Air valves and a terminal board ride above a robot's elbow. This part carries them. Coordinates x, y in mm from the elbow's centre.

- Four posts below, M12: x −110, 120; y ±48.
- Manifold, two M8 from below: x −167; y −113, −53. It covers x −220 to −150, y −150 to −36.
- Three valves, M4 screws reaching 5 mm in: x −350, −290; y 55, 115, 175.
- Board standoffs, M3: x −65, 25; y 90, 150. Its case, M4: x −88, 48; y 67, 173.
- Cover standoffs, M6: x −118, 182; y −97, 213; and x −400, −225; y 10, 215.
- Hose bracket, M6: x −386; y −93, −53.
- Covers span x −420 to 208, y −124 to 240.
- Two cables, 8 and 15 mm, rise at (120, 150).
- About 9 kg sits ahead of the front posts, three times that in braking.
- Sooty, warm; 300 a year.

Everything here bolts to one level, so a flat plate is enough and needs no folds. It is laser-cut from 5052-H32 aluminium, 635 × 394 mm, just beyond covers and manifold on every side.

The thickness is 6 mm. The part ahead of the front posts carries 9 kg about 160 mm out: 14 N m at rest, 42 in braking. Over the full width that is 42,000/2,364 ≈ 18 MPa; near the posts it is higher, but the alloy yields near 190. Six millimetres also holds the 5 mm of M4 thread, so valves, standoffs, case and bracket screw straight into the plate without nuts underneath. Posts and manifold get clearance holes.

The cables come up through a rounded window about 70 mm wide, with room for an edge grommet. The outer edge is chamfered 0.5 mm on both faces, because fitters reach round the plate.

The part in FreeCAD (millimetres):

```python
"""Valve tray."""

import math
import FreeCAD as App
import Part
from FreeCAD import Vector


def grid(us, vs):
    return tuple((u, v) for u in us for v in vs)


LEAD = 0.5
CLEAR = {3: 3.4, 4: 4.5, 6: 6.6, 8: 9, 10: 11, 12: 13.5, 16: 17.5, 20: 22}
BOARD_HOLES = grid((-45, 45), (-30, 30))
CASE_SCREWS = grid((-68, 68), (-53, 53))
TRAY_POSTS = grid((-110, 120), (-48, 48))
TRAY_THICK = 6
TRAY = (-425, 210, -152, 242)
TERMINAL_COVER_AT = (32, 58)
TERMINAL_POSTS = grid((-150, 150), (-155, 155))
VALVE_HOOD_AT = (-285, 115)
HOOD_POSTS = grid((-115, 60), (-105, 100))
MANIFOLD_AT = (-185, -93)
MANIFOLD_SCREWS = grid((18,), (-20, 40))
BULKHEAD_AT = (-392, -93)
BULKHEAD_SCREWS = grid((6,), (0, 40))
VALVES, VALVE_SCREWS, TERMINAL_BOARD_AT = grid((-320,), (55, 115, 175)), grid((-30, 30), (0,)), (-20, 120)


def around(centre, spots):
    return tuple((centre[0] + u, centre[1] + v) for u, v in spots)


def bore(part, d, a, b, spots):
    return part.cut([Part.makeCylinder(d / 2, b - a, Vector(u, v, a)) for u, v in spots])


def prism(u0, u1, v0, v1, r, a, b):
    """An outline with round corners, extruded from a to b."""
    box = Part.makeBox(u1 - u0, v1 - v0, b - a, Vector(u0, v0, a))
    return box.makeFillet(r, [e for e in box.Edges if e.BoundBox.ZLength > (b - a) / 2])


def break_edges(part, *levels, size=LEAD):
    """Chamfers the outlines of the flat faces at those levels."""
    edges = [e for e in part.Edges if e.BoundBox.ZLength < 0.01 and round(e.CenterOfMass.z, 2) in levels]
    return part.makeChamfer(size, edges)


COVER_POSTS = around(TERMINAL_COVER_AT, TERMINAL_POSTS) + around(VALVE_HOOD_AT, HOOD_POSTS)
VALVE_MOUNTS = tuple(spot for at in VALVES for spot in around(at, VALVE_SCREWS))
TRAY_WINDOW_AT = (120, 150)
half = 28 / 2 * math.cos(math.radians(45)) + 25
TRAY_WINDOW = (TRAY_WINDOW_AT[0] - half, TRAY_WINDOW_AT[0] + half, TRAY_WINDOW_AT[1] - half, TRAY_WINDOW_AT[1] + half)

tray = prism(*TRAY, 8, 0, TRAY_THICK)
tray = break_edges(tray, 0, TRAY_THICK)
tray = bore(tray, CLEAR[12], 0, TRAY_THICK, TRAY_POSTS)
tray = bore(tray, CLEAR[8], 0, TRAY_THICK, around(MANIFOLD_AT, MANIFOLD_SCREWS))
tray = bore(tray, 6, 0, TRAY_THICK, COVER_POSTS + around(BULKHEAD_AT, BULKHEAD_SCREWS))
tray = bore(tray, 4, 0, TRAY_THICK, VALVE_MOUNTS)
tray = bore(tray, 3, 0, TRAY_THICK, around(TERMINAL_BOARD_AT, BOARD_HOLES))
tray = bore(tray, 4, 0, TRAY_THICK, around(TERMINAL_BOARD_AT, CASE_SCREWS))
tray = tray.cut(prism(*TRAY_WINDOW, 25, 0, TRAY_THICK))  # way of the signal cables

result = tray
Part.show(result)
```
